In a pool robot, two silicone flaps 1 mm thick and 140 mm long are each held along one long edge, and this part clamps that edge on a level plastic seat while the rest of the flap swings. The seat has three pilot holes for 2.9 mm screws at 52 mm pitch, on a line 6 mm inside the flap's edge, and the flap has 5.2 mm holes there; one of the seats is only a rib 1.65 mm wide with a boss 5.85 mm across at each hole, and the other is flat and lies in a recess 5.5 mm deep under the robot, from which nothing may stand out, with screw heads 2.4 mm high. The pump's pull on the flap reaches 8 kPa, all of it works in chlorinated water, and 60,000 are needed a year.

Silicone creeps away from a screw that squeezes it directly. Three collars, 5 mm across and 0.8 mm high, pass through the flap's holes and bear on the seat. They take the screws' force, and next to them the 1 mm flap is squeezed by a fifth, however hard the screws are driven. Midway between the screws the squeeze is lost. Even on the narrow rib, silicone of about 2 MPa squeezed by a fifth pushes with 0.2 × 2 × 1.65 = 0.66 N/mm. Over the 52 mm between screws that would bow the strip, in ABS of 2,200 MPa, by 0.66 × 52⁴ / (384 × 2,200 × 5.33) = 1.1 mm, and 0.2 mm is enough to free the flap. There the strip only keeps the edge from lifting, and the collars in the holes keep it from slipping out.

The strip itself is 2 mm thick, 8 mm wide and 136 mm long with rounded corners, so it stays inside the flap's outline. Strip, collar and screw head add up to 0.8 + 2 + 2.4 = 5.2 mm, which stays within the 5.5 mm recess.

It is moulded in ABS in a plain two-plate mould, gated at one end. The screw holes are 3.2 mm.

CAD program (CadQuery, mm):

```python
"""Flap strip. Clamps one edge of a flap. Its collars take the screws' force and set the squeeze."""

import cadquery as cq

SMALL_HOLE = 3.2
FLAP_LONG = 140
FLAP_HOLE, FLAP_CLAMPED, STRIP_THICK = 5.2, 0.8, 2
FLAP_SCREWS = (-52, 0, 52)

screws = [(0, y) for y in FLAP_SCREWS]

strip = (
    cq.Workplane("XY")
    .workplane(offset=FLAP_CLAMPED)
    .rect(8, FLAP_LONG - 4)
    .extrude(STRIP_THICK)
    .edges("|Z")
    .fillet(3)
)
collars = cq.Workplane("XY").pushPoints(screws).circle((FLAP_HOLE - 0.2) / 2).extrude(FLAP_CLAMPED)
holes = cq.Workplane("XY").pushPoints(screws).circle(SMALL_HOLE / 2).extrude(FLAP_CLAMPED + STRIP_THICK)

result = strip.union(collars).cut(holes)
```
